This part carries the motor of a prosthetic hand and closes its gear housing. Zero is the housing's top face; plus points to the motor's terminals.
- Housing: M20 × 0.5 internal thread from 0 to −4 mm, and a 19 mm bore below −5.4 mm.
- The gear train ends in a washer at −13.4 mm. It must keep its end play however hard this part is tightened, and nothing may stand out toward it.
- Motor: 17 mm by 24 mm, front face at −11.9 mm, with a 6 mm boss and two M1.6 threads 5.5 mm either side of the axis. Peak torque is 13 mN m.
- A plastic cap with a 20.1 mm bore snaps on. Its rim is at +5 mm, and its bead, 19.3 mm across, at +7.8 mm.
- It must come out for a motor change.
- 1,200 a year.

Everything here is concentric, so the holder is turned from 6061. Pilot, thread, stop shoulder and the hole for the motor's boss are cut in one chucking, which keeps the motor in line with the gears.

A 21.2 mm shoulder seats on the housing's face. Tightening therefore loads the shoulder and leaves the gear train free. The pilot is 18.96 mm, and a relief between thread and shoulder lets the shoulder seat fully.

The motor stands in a 17.2 mm bore on a 1.5 mm floor. Its two screws are countersunk 0.1 mm below that floor's face, clear of the washer. The 20 mm collar has a groove of 19.2 mm for the cap's bead, and four shallow grooves below it. A slot 2 mm wide and 0.8 mm deep across the rim takes a spanner once the cap is off.

CAD program (CadQuery, mm):

```python
"""Motor holder. The housing's top face lies at z = 11 (FLANGE_TOP), and +z points to the motor's terminals."""

import cadquery as cq

RUN = 0.04


def half_section(*corners):
    """(radius, z) points of a turned piece, from corners (diameter, z) or (diameter, z, chamfer)."""
    spots, points = [cq.Vector(c[0] / 2, c[1]) for c in corners], []
    for i, (corner, spot) in enumerate(zip(corners, spots)):
        sides = [spots[i - 1], spots[(i + 1) % len(spots)]]
        points += [spot + (side - spot).normalized() * corner[2] for side in sides] if corner[2:] else [spot]
    return [(p.x, p.y) for p in points]


PLATE_T = 2.5
DRIVE_LEVEL = 6
DRIVE_TOP = DRIVE_LEVEL + PLATE_T
SINK = {1.6: 3.6, 2.5: 5.5}
SHELL_BORE = 19
SHELL_END = -21.7
SHELL_FLOOR = 2.2
FLANGE_TOP = DRIVE_TOP + 2.5
HOLDER_THREAD = 20
THREAD_FROM = 7
THREAD_TO = 9.6
HOLDER_TOP = 20.5
HOLDER_FLOOR = 1.5
HOLDER_STOP, STOP_TOP = 21.2, FLANGE_TOP + 0.8  # this shoulder seats on the shell, so that the holder leaves the ring gear free
THREAD_RELIEF = (19.3, THREAD_TO, FLANGE_TOP)  # grooves: diameter, from, to
COLLAR_RINGS = [(19.3, STOP_TOP + k * 1.1, STOP_TOP + k * 1.1 + 0.6) for k in range(4)]
SPANNER_SLOT = (2, 0.8)  # across the holder's rim, under the cap
LOCK_LEVEL = SHELL_END + SHELL_FLOOR
CLUTCH_H = 4.3
RING_LEVEL, STAGE_PITCH, THRUST_WASHER = LOCK_LEVEL + CLUTCH_H, 4.2, (18.8, 7, 0.2)  # the washer keeps the fastest planets off the motor's screws
HOLDER_LEVEL = RING_LEVEL + 3 * STAGE_PITCH + THRUST_WASHER[2]
MOTOR_D = 17
MOTOR_BOSS = 6
MOTOR_SCREWS = [(0, -5.5), (0, 5.5)]
MOTOR_LEVEL, MOTOR_SCREW_SUNK = HOLDER_LEVEL + HOLDER_FLOOR, 0.1
CAP_GROOVE = (19.2, 18.1, 19.3)
HOLDER_SECTION = half_section(
    (MOTOR_BOSS + 0.1, HOLDER_LEVEL), (SHELL_BORE - RUN, HOLDER_LEVEL, 0.3), (SHELL_BORE - RUN, THREAD_FROM), (HOLDER_THREAD, THREAD_FROM + 0.5),
    (HOLDER_THREAD, THREAD_TO), (THREAD_RELIEF[0], THREAD_TO), (THREAD_RELIEF[0], FLANGE_TOP), (HOLDER_STOP, FLANGE_TOP), (HOLDER_STOP, STOP_TOP),
    *[corner for d, low, high in (*COLLAR_RINGS, CAP_GROOVE) for corner in ((HOLDER_THREAD, low), (d, low), (d, high), (HOLDER_THREAD, high))][1:],
    (HOLDER_THREAD, HOLDER_TOP, 0.4), (MOTOR_D + 0.2, HOLDER_TOP, 0.3), (MOTOR_D + 0.2, MOTOR_LEVEL), (MOTOR_BOSS + 0.1, MOTOR_LEVEL))

spanner_slot = (
    cq.Workplane("XY", origin=(0, 0, HOLDER_TOP - SPANNER_SLOT[1]))
    .box(2 * HOLDER_THREAD, *SPANNER_SLOT, centered=(True, True, False))
)

holder = (
    cq.Workplane("XZ")
    .polyline(HOLDER_SECTION)
    .close()
    .revolve(360, (0, 0, 0), (0, 1, 0))
    .faces("<Z")
    .workplane(origin=(0, 0, HOLDER_LEVEL))
    .pushPoints(MOTOR_SCREWS)
    .cskHole(1.6 + 0.2, SINK[1.6] + 2 * MOTOR_SCREW_SUNK, 90, depth=HOLDER_FLOOR)
    .cut(spanner_slot)
)

result = holder
```
